- Two of these stacks stand in line on a card's cooler and give its heat to forced air. At 100,000 cards that makes 200,000 a year.
- Seat: a flat copper vapour chamber, 81 mm wide, 100 mm of its length for each stack.
- Duct above the seat: 83.6 mm wide, 23.4 mm high. A foam strip needs 1 mm between the fins and the roof.
- Air: 12.5 l/s along the length, passing both stacks in turn.
- Heat: 150 W a stack. The seat may be at most 15 K warmer than the air.
- Mass: at most 120 g a stack.
- The joint to the copper must conduct well.

Much surface at little mass calls for thin sheet. I stamp fins from 0.25 mm aluminium 1050, which conducts well and forms easily, and nickel plate them so that they can be soldered to the copper.

A stack has 53 fins at 1.55 mm pitch, 80.85 mm wide on the 81 mm seat. It is 22.4 mm high, which leaves the 1 mm for the foam, and 99.8 mm long, so two stacks don't collide.

The 1.3 mm gaps give 0.24 m² of surface. At an estimated 75 W/m²K and 70% fin efficiency that carries 12.6 W/K, so 150 W needs 12 K.

Each fin has a flange at top and bottom that reaches the next one. The flanges set the pitch, close the channels and form a continuous foot for the solder.

A stack holds 33 cm³ of metal: 89 g in aluminium. Copper would weigh 295 g, far over the limit.

CAD program (CadQuery, mm):

```python
"""Main fins."""

import cadquery as cq

FIN_T = 0.25
FIN_PITCH = 1.55
FINS = 53
FIN_H = 22.4
FIN_L = 99.8
length = FIN_L
height = FIN_H
t = FIN_T
pitch = FIN_PITCH
count = FINS
width = (count - 1) * pitch + t

result = (
    cq.Workplane("YZ", origin=(0, height / 2, width / 2))
    .rect(height, width)
    .rarray(height, pitch, 1, count - 1)
    .rect(height - 2 * t, pitch - t)
    .extrude(length)
)
```
